We need the first gear of a small walking toy's drive, 100,000 a year. It sits on a motor shaft of 1 mm diameter with a knurled end.

Measured along the shaft from the toy's middle plane, the motor's face is at 8.25 mm, the shaft ends at 10.4 mm, and the housing begins at 10.65 mm. The mating wheel has 50 teeth of module 0.3, 20° pressure angle and a profile shift of −0.35. It is nylon, on a parallel axis 9 mm away, with its teeth from 8.8 to 10.1 mm. The reduction is 5:1.

It runs at 30,000 rpm, up to 45,000 unloaded, and passes 0.6 mN·m at most. The mesh is greased. It must go on with a plain press stroke and stay on without glue.

A 5:1 ratio against 50 teeth means 10 teeth. So few would be undercut, so I shift the profile by +0.35; the wheel's −0.35 keeps the centres at 9 mm.

Acetal runs well against nylon, and moulding forms these small teeth in one shot. They have no draft, so contact is even across the face.

The gear runs from 8.6 to 10.4 mm. That clears the motor by 0.35 mm and overlaps the wheel by 0.2 mm inside and 0.3 mm outside. Its outer face is flush with the shaft's end, so a flat ram sets the depth.

The bore is 0.97 mm, a 0.03 mm press on the knurl, with a chamfer on the motor side to start it. About 0.75 mm of wall remains under the tooth roots. At 0.6 mN·m the teeth carry only 0.6/1.5 = 0.4 N.

The model, in CadQuery:

```python
"""Pinion. A flat ram presses it flush with the end of the motor's shaft."""

from math import acos, cos, degrees, radians, sin, tan
import cadquery as cq

MODULE = 0.3
PINION_TEETH = 10
SHIFT = 0.35
MOTOR_LENGTH = 16.5
MOTOR_SHAFT = 1
MOTOR_SHAFT_LENGTH = 2.15
IDLER_X = 8.8
PIN_PRESS = 0.03
LEAD_IN = 0.2


def at(r, angle):
    return r * cos(radians(angle)), r * sin(radians(angle))


def gear_outline(plane, teeth, shift):
    """Involute teeth of 20 degrees; one points along x. The backlash comes off the wheel."""
    pitch = MODULE * teeth / 2
    base, root, tip = pitch * cos(radians(20)), pitch - MODULE * (1.25 - shift), pitch + MODULE * (1 + shift)
    involute = lambda a: degrees(tan(a) - a)
    thick = 90 / teeth + degrees(shift * MODULE * tan(radians(20)) / pitch)
    half = lambda r: thick + involute(radians(20)) - involute(acos(min(base / r, 1)))
    low = max(root, base)
    middle = (low + tip) / 2
    step = 360 / teeth

    outline = plane.moveTo(*at(root, -half(low)))
    for i in range(teeth):
        a = i * step
        outline = (
            outline.lineTo(*at(low, a - half(low)))
            .threePointArc(at(middle, a - half(middle)), at(tip, a - half(tip)))
            .lineTo(*at(tip, a + half(tip)))
            .threePointArc(at(middle, a + half(middle)), at(low, a + half(low)))
            .lineTo(*at(root, a + half(low)))
            .threePointArc(at(root, a + step / 2), at(root, a + step - half(low)))
        )
    return outline.close()


face = IDLER_X - 0.2
bore = MOTOR_SHAFT - PIN_PRESS

result = (
    gear_outline(cq.Workplane("XY", origin=(0, 0, face)), PINION_TEETH, SHIFT)
    .extrude(MOTOR_LENGTH / 2 + MOTOR_SHAFT_LENGTH - face)
    .faces("<Z")
    .workplane(origin=(0, 0, 0))
    .cskHole(bore, bore + 2 * LEAD_IN, 90)
)
```
